Each finger of a desktop robot's gripper needs a soft gripping edge that doesn't mark painted wood. One piece goes on top of the finger and one below, on both fingers: 4 an arm, 800 a year. One shape should serve everywhere, turned over for the other finger.

Datum: the finger's pivot, x along the finger, y positive on its back. The finger is 3 mm thick. Its gripping side runs from y -1.2 at x 22 to y -1.7 at x 40, then round a tip of 3.9 mm radius at x 42.7, y 0. Two thread-forming screws, 2 mm thick and 6 mm long, pass from above through both pieces and the finger, at x 24.6, y 2.6 and x 42.7, y 0.

A finger presses with up to 2 N at its tip, shared by its two pieces. Loads weigh up to 20 g. Classroom use.

Soft but tough suggests TPU, here 95 Shore A. At 800 a year of one flat shape a simple mould pays: one cavity half with the outline, the slits and two pins, against a flat plate.

The piece is 1.6 mm thick throughout. Two of them and the finger make 6.2 mm, so the 6 mm screws reach nearly through. The screw holes are 1.6 mm and grip the 2 mm screws.

The edge stands 3 to 4.5 mm proud of the finger along its length and 2 mm at the tip, so only the soft part touches the work. Six slits, 3.5 x 0.8 mm, lie at 55° behind the straight edge, 2.7 mm apart. The strips between them are about 1.4 mm wide and bend, which lets the edge follow an uneven block.

The tip is round, 5.3 mm in radius, so with the finger part open it meets a block's side with a curve and not a corner. It ends in a small nib.

The part in build123d (millimetres):

```python
"""Jaw."""

import math
from build123d import *

SMALL_PILOT = 1.6  # a small screw cuts its own thread
JAW_SCREWS = [(24.6, 2.6), (42.7, 0)]
JAW_T = 1.6
SLITS, SLIT_PITCH, SLIT, SLIT_ANGLE = 6, 2.7, (3.5, 0.8), 55


def polar(start, length, angle):
    return start[0] + length * math.cos(math.radians(angle)), start[1] + length * math.sin(math.radians(angle))


def outline(*corners):
    """A polygon; a third number rounds that corner."""
    with BuildSketch() as face:
        Polygon(*[corner[:2] for corner in corners], align=None)
        for x, y, radius in (corner for corner in corners if len(corner) == 3):
            fillet(face.vertices().sort_by_distance((x, y, 0))[0], radius)
    return face.sketch if face.face().normal_at().Z > 0 else Sketch([-face.face()])


def holes(diameter, *points):
    with BuildSketch() as face:
        with Locations(*points):
            Circle(diameter / 2)
    return face.sketch


def jaw():
    """In the left finger's coordinates; turned over, it fits the right one. The slits let its edge give."""
    nose, radius = (43, -0.7), 5.3
    with BuildSketch() as face:
        add(outline((17.3, 6.4, 3), (19.4, -5.8, 3), (38.1, -4.8, 1), (39.3, -2.2), nose, polar(nose, radius, 81), (30, 6.6, 40)))
        add(holes(2 * radius, nose))
        add(holes(1.4, polar(nose, radius - 0.3, 12)))  # a nib on the tip
        with Locations(*[(23 + k * SLIT_PITCH, -2.6 + k * 0.1) for k in range(SLITS)]):
            SlotOverall(*SLIT, rotation=SLIT_ANGLE, mode=Mode.SUBTRACT)
        add(holes(SMALL_PILOT, *JAW_SCREWS), mode=Mode.SUBTRACT)
    return face.sketch


with BuildPart() as piece:  # TPU of 95 Shore A, moulded since the printer takes no flexible filament
    extrude(jaw(), amount=JAW_T)

result = piece.part
```
